The steering wheel of a toy racing car needs something to hold it off the dashboard, so that it reads as a wheel and not as a badge. It doesn't turn.

Datum is the dashboard's rear face. The dashboard is 3 mm thick and has an upright slot, 2.92 mm wide and 5.92 mm high. The wheel is also a 3 mm plate, parallel to the dashboard, with an upright slot of 2.92 x 3.92 mm on the same centre. Plywood sheets run from 2.8 to 3.2 mm, so they are gauged and sorted in steps of 0.05 mm. Each gauge has its own cutting programs, with slots 0.08 mm narrower than the sheet, and a kit comes from one sheet. The sizes here are for 3 mm. Leave at least 6 mm between the two plates, and end no more than 20 mm behind the datum.

It carries the wheel's own weight and a child's fingertips. A child of eight fits it without glue and shouldn't be able to get it the wrong way round. 20,000 a year.

Both slots are 2.92 mm wide, so a flat piece of 3 mm plywood grips in each by 0.08 mm. Laser cutting gives the whole shape in one pass.

The body is 8 mm long between the plates and 8 mm high. It has a 6 mm tab for the dashboard and a 4 mm tab for the wheel, each 3 mm long, so they end flush with the far faces. The whole piece is 14 mm long and reaches 11 mm behind the dashboard.

The body stands 1 mm proud of the tab above and below at the dashboard, and 2 mm at the wheel. These shoulders stop both plates square. The unequal tabs show which end is which: the 6 mm one won't enter the wheel. Tab corners are cut back by 0.4 mm so that they find their slots.

The part in CadQuery (millimetres):

```python
"""Steering column.

x runs to the rear from the dashboard's front face, so the datum, its rear face, is at x = PLY. y is up, z across the car.
"""

import cadquery as cq

PLY = 3  # as gauged, 2.8 to 3.2: the tabs' length follows it, their width stays as it is
LEAD_IN = 0.4  # on tab ends
COLUMN_H = 8
COLUMN_REACH = 11
COLUMN_ROOT, COLUMN_TAB = 6, 4  # its tabs in the dashboard and in the steering wheel


def plate(x, length, width):
    """A piece of the ply that runs to the rear from x, centred on y = 0."""
    return cq.Workplane("XY", origin=(x, 0, 0)).box(length, width, PLY, centered=(False, True, False))


column = (
    plate(PLY, COLUMN_REACH - PLY, COLUMN_H)
    .union(plate(0, PLY, COLUMN_ROOT))
    .union(plate(COLUMN_REACH, PLY, COLUMN_TAB))
    .edges("|Z and (<X or >X)")
    .chamfer(LEAD_IN)
)

result = column
```
